- Inside a stacker's load wheel, this keeps the inner rings of two bearings apart.
- Axle: 49.98 mm, standing still. It is pushed through after the wheel has been lifted into its leg. Until then a short dummy axle keeps the tube in line with the bearings, and the axle pushes it out.
- Bearings: 50 × 110 × 44.4 mm, each flush with one end of a hub 140 mm long. Their inner rings are 76 mm across at the face.
- The hub turns round it, with a bore of 100 mm between the bearings.
- Load: at worst the wheel's side force, 0.7 × 30 kN = 21 kN, end to end.
- Sealed from dirt by the bearings, but not from damp.
- 120 a year.

Length is the size that matters: 140 − 2 × 44.4 = 51.2 mm. It equals the distance between the bearings' seats in the hub, so neither bearing is forced sideways.

The bore is 50.2 mm, which lets the axle slide through when the wheel hangs in its leg. Half a millimetre of chamfer at each end leads it in.

The outside is 64 mm. That stays well inside the 76 mm face of the inner ring, so the tube cannot rub on the turning parts. The ring of contact runs from about 52 to 62 mm, or 895 mm², and 21 kN puts 23 MPa on it. S355 is ample.

It is turned from tube, so little metal is cut away and both ends come out square. Zinc plating keeps off rust.

CAD program (build123d, mm):

```python
"""Spacer tube."""

from build123d import *

WHEEL_WIDTH = 140
AXLE_D = 50
BEARING_WIDTH = 44.4
SPACER_D = 64


def shape_of(points):
    """A face from corners; a third number rounds that corner."""
    face = Face(Wire.make_polygon([(p[0], p[1], 0) for p in points]))
    for p in points:
        if len(p) > 2 and p[2]:
            face = face.fillet_2d(p[2], [face.vertices().sort_by_distance((p[0], p[1], 0))[0]])
    return face


def spin(*profile, places=((0, 0),), mode=Mode.ADD):
    """Revolves a profile of (radius, z) about z."""
    with Locations(*places):
        add(Solid.revolve(Plane.XZ * shape_of(profile), 360, Axis.Z), mode=mode)


def sleeve(length):
    bore_r, r = AXLE_D / 2 + 0.1, SPACER_D / 2
    spin((bore_r + 0.5, 0), (r - 1, 0), (r, 1), (r, length - 1), (r - 1, length), (bore_r + 0.5, length), (bore_r, length - 0.5), (bore_r, 0.5))


with BuildPart() as spacer:
    sleeve(WHEEL_WIDTH - 2 * BEARING_WIDTH)

result = spacer.part
```
